A small cast box with a cable socket is screwed to the back of a robot's turret, and the joint between them has to keep out dust, splashes and traces of grease. Design the seal.

Take the middle of the box as datum. Its body measures 72 by 70 mm, with 6 mm walls and open toward the turret. A flange at each end brings the length to 104 mm; the corners have a 12 mm radius. Four M4 screws pass through the flanges at x ±46, y ±21 into the turret. The turret's face is flat but left as cast, and has a 20 mm cable hole in the middle. The box can sit up to 3 mm off the face. The joint is opened only for repairs. We build 400 turrets a year.

Both faces are flat, so a flat gasket will do, and neither casting needs a groove. NBR stands grease. I use 2 mm sheet, which takes up small unevenness between the four screws. At 400 a year it is laser cut, since a punching die isn't worth its price.

The outline is that of the flanges, 104 × 70 mm with 12 mm corners, so the edge shows at once if the gasket has slipped. The window is 60 × 58 mm. That leaves a 6 mm band under the long sides, the full width of the box's wall, and wide pads under the flanges.

Four 4.5 mm holes let the screws through and hold the gasket in place while the box is offered up.

The part in CadQuery (millimetres):

```python
"""Outlet gasket."""

import cadquery as cq

CLEARANCE = {3: 3.4, 4: 4.5, 5: 5.5, 6: 6.6, 8: 9, 10: 11, 12: 13.5, 16: 18}

BOX_WALL = 6
BOX_CORNER = 12
GASKET = 2
OUTLET_BOX = (72, 70, 58, 16)


def box_rim(box, flange=0, inset=0):
    """A gasket-thick rounded rectangle round the box."""
    return (
        cq.Workplane("XY")
        .box(box[0] + 2 * (flange - inset), box[1] - 2 * inset, GASKET, centered=(True, True, False))
        .edges("|Z")
        .fillet(BOX_CORNER - inset)
    )


box = OUTLET_BOX

sheet = box_rim(box, flange=box[3]).cut(box_rim(box, inset=BOX_WALL))

# Clearance holes
screws = (
    cq.Workplane("XY")
    .rarray(box[0] + box[3] + 4, box[1] - 2 * 14, 2, 2)
    .circle(CLEARANCE[4] / 2)
    .extrude(GASKET)
)

result = sheet.cut(screws)
```
